This arm carries one drive wheel of a shop robot and lets it follow the floor. Datum: wheel axis at the outer end face of the bearing housing; x toward the robot's middle, y to the rear, z up.

- Housing: 44 mm across, with a 26 mm spigot through the arm; four M4 screws on a 35 mm circle, at 45 degrees, clamp the arm to it.
- Pivot: a 6 mm shoulder bolt along x at y -68, z -15.5, free from x -4.5 to 35.5, in two flanged bushes, 8 mm outside with 1 mm flanges. A fixed steel tongue fills x 2 to 23 round it.
- Spring: 20 mm across, upright at x 15, y 38, foot at z 10.1, round a fixed 8 mm bolt. It presses with 26 N, and 44 N at full rise.
- Swing: 7 degrees down, 11.5 up.
- Tyre: inner flank at x -7; it touches the floor at x -17, z -37.5, with up to 76 N upward and 40 N sideways.
- Stay above z -24.5. Damp floors.
- 1,000 a year.

Side loads decide the shape. 40 N at the tyre, 68 mm behind the pivot, is 2.7 N m of twist. A single cheek on one bush would have to take that in bending. I fold the front end into a fork that straddles the tongue, 37.2 mm over its cheeks, so the two bushes share the twist as about 80 N each.

One blank of 3 mm mild steel, laser-cut and bent three times, gives the main cheek, the fork and the spring's tab, and needs no weld. The edges of the 8 mm bush holes lie only 2 mm from where the fork's bends begin, and bending would pull them oval. So the laser cuts them to 6 mm, and they are drilled and reamed to 8 mm through both cheeks in one pass after bending. Bare steel would rust on damp floors, so the finished arm is zinc-plated. The fork is 30 mm high, but only 6.5 mm of it lies below the pivot, which keeps its edge at z -22.

The tab is 28 mm wide. It swings on an arc round a fixed bolt, and at full rise moves about 7 mm forward. So its hole is a slot of 20 × 9.6 mm, set 2.5 mm behind the spring's axis. The spigot's hole is 26.2 mm and locates the housing.

The model, in OpenSCAD:

```openscad
// Wheel arm left.

$fn = 96;
eps = 0.01;

chassis_z = 28;
ballast_t = 12;
wheel_r = 37.5;
gearbox_x = 98;
gearbox_circle = 35;
housing_d = 44;
housing_l = 33;
spigot_d = 26;
// the fork takes the tyre's side loads; most of it lies above the pivot, clear of the floor
arm_t = 3;
arm_w = 37.2;
fork_h = 30;
fork_drop = 6.5;
fork_reach = 9;
arm_x = gearbox_x + housing_l;
// low, so that pulling and braking change a tyre's load by only a third of their force
pivot_y = -68;
pivot_z = chassis_z - ballast_t / 2;
bush_d = 8;
spring_x = 116;
spring_y = 38;
tab_top = 47.6;
tab_y = spring_y + 2.5;
tab_w = 28;
tab_slot = [20, 9.6];

function polar(r, angle) = [r * cos(angle), r * sin(angle)];

// Points of an arc about c, from angle a to angle b.
function arc(c, r, a, b, steps = $fn / 4) =
    [for (k = [0:steps]) c + polar(r, a + (b - a) * k / steps)];

gearbox_holes = [for (k = [0:3]) polar(gearbox_circle / 2, 45 + 90 * k)];

// Its origin is on the wheel's axis, at the inner face of the long cheek.
module wheel_arm_right() {
    t = arm_t;
    back = arm_t - arm_w;
    tab_z = tab_top - wheel_r;
    tab_x = spring_x - arm_x;
    web_y = pivot_y - fork_reach;
    bend_z = tab_z - 2 * t;
    root_y = tab_y - tab_w / 2;
    tip_y = tab_y + tab_w / 2;
    rise = pivot_z - wheel_r;
    low = rise - fork_drop;
    high = rise - fork_drop + fork_h;

    difference() {
        union() {
            // long cheek
            rotate([90, 0, 90])
                linear_extrude(height = t) {
                    circle(d = housing_d);
                    polygon([[0, -19], [tip_y, -5], [tip_y, bend_z], [root_y, bend_z],
                             [root_y, bend_z - 3], [0, bend_z - 3]]);
                    polygon([[0, -19], [0, 18], [pivot_y + 6, high], [pivot_y, high],
                             [pivot_y, low], [pivot_y + 6, low]]);
                }

            // fork, bent to an inside radius of t
            translate([0, 0, low])
                linear_extrude(height = fork_h)
                    polygon(concat(
                        [[back, pivot_y + 8]],
                        arc([back + 2 * t, web_y + t], 2 * t, 180, 270),
                        arc([-t, web_y + t], 2 * t, 270, 360),
                        [[t, pivot_y + 1], [0, pivot_y + 1]],
                        arc([-t, web_y + t], t, 360, 270),
                        arc([back + 2 * t, web_y + t], t, 270, 180),
                        [[back + t, pivot_y + 8]]
                    ));

            // spring tab, bent to an inside radius of t
            translate([0, tab_y, 0])
                rotate([90, 0, 0])
                    linear_extrude(height = tab_w, center = true)
                        polygon(concat(
                            [[t, bend_z - 1]],
                            arc([-t, bend_z], 2 * t, 0, 90),
                            [[tab_x - 11, tab_z], [tab_x - 11, tab_z - t]],
                            arc([-t, bend_z], t, 90, 0),
                            [[0, bend_z - 1]]
                        ));
        }

        // spigot, gearbox screws and pivot bushes
        rotate([90, 0, 90])
            linear_extrude(height = 2 * arm_w, center = true) {
                circle(r = spigot_d / 2 + 0.1);
                for (p = gearbox_holes)
                    translate(p) circle(r = 2.25);
                translate([pivot_y, rise]) circle(d = bush_d);
            }

        // slot in the spring tab
        translate([tab_x, tab_y, tab_z - t - eps])
            linear_extrude(height = t + 2 * eps)
                hull()
                    for (side = [-1, 1])
                        translate([0, side * (tab_slot[0] - tab_slot[1]) / 2])
                            circle(d = tab_slot[1]);
    }
}

mirror([1, 0, 0]) wheel_arm_right();
```
